At each end of a mobile robot a bar takes the knocks and serves as a lifting handle. It is welded to two posts, 50 mm either side of the middle, which hold its axis 22 mm in front of the hull's flat end face. That face reaches 118 mm to each side, and the tyres beyond it stand 2 mm proud of it. Hands lift with 170 N at the middle, and walls and door frames push back with up to 300 N. The bar should not hook on a door frame as the robot turns. With 300 robots a year, 600 bars are needed.

A round tube is kind to hands and light. In 10 x 1.5 steel the section modulus is 74.6 mm³. A 300 N push midway between posts 100 apart gives 7,500 N mm, or 100 MPa; the lift gives 57.

The middle is straight. The last 37 mm at each end are swept back 20° on a 20 mm bend radius, so the tips slide off a door frame. They reach 121 mm to each side, just past the hull's corners. Both bends are alike and in one plane, so a simple bender will do.

The tips are the weak spot. They overhang the posts by 70 mm, and 300 N there gives 281 MPa. In S235 a tip would yield at about 250 N, 50 short of the need, with under 5 mm to go before it meets the hull. So the tube is of normalised E355, which yields at 355 MPa; a tip then holds to 378 N. This lets the tube stay 10 x 1.5, with all the room for fingers behind it. A thicker wall at the same outside diameter would take none of that room either, but in S235 even 2.5 mm would only just do, at 228 MPa.

The part in CadQuery (millimetres):

```python
"""Guard tube."""

import math
import cadquery as cq

guard_d = 10
guard_wall = 1.5  # normalised E355; in S235 a tip would yield at 250 N
guard_y, guard_end, guard_sweep, guard_bend_r = 85, 37, 20, 20


def guard_path():
    """Corners of the guard's centre line; its straight part lies on y."""
    back, out = guard_end * math.sin(math.radians(guard_sweep)), guard_y + guard_end * math.cos(math.radians(guard_sweep))
    return [(-back, -out, 0), (0, -guard_y, 0), (0, guard_y, 0), (-back, out, 0)]


start, first, last, end = (cq.Vector(p) for p in guard_path())

# each bend starts and ends this far from its corner
setback = guard_bend_r * math.tan(math.radians(guard_sweep / 2))
bend_x = -setback * math.sin(math.radians(guard_sweep))
bend_y = guard_y + setback * math.cos(math.radians(guard_sweep))

path = (
    cq.Workplane("XY")
    .moveTo(start.x, start.y)
    .lineTo(bend_x, -bend_y)
    .tangentArcPoint((first.x, first.y + setback), relative=False)
    .lineTo(last.x, last.y - setback)
    .tangentArcPoint((bend_x, bend_y), relative=False)
    .lineTo(end.x, end.y)
)

result = (
    cq.Workplane(cq.Plane(origin=start, xDir=(0, 0, 1), normal=first - start))
    .circle(guard_d / 2)
    .circle(guard_d / 2 - guard_wall)
    .sweep(path)
)
```
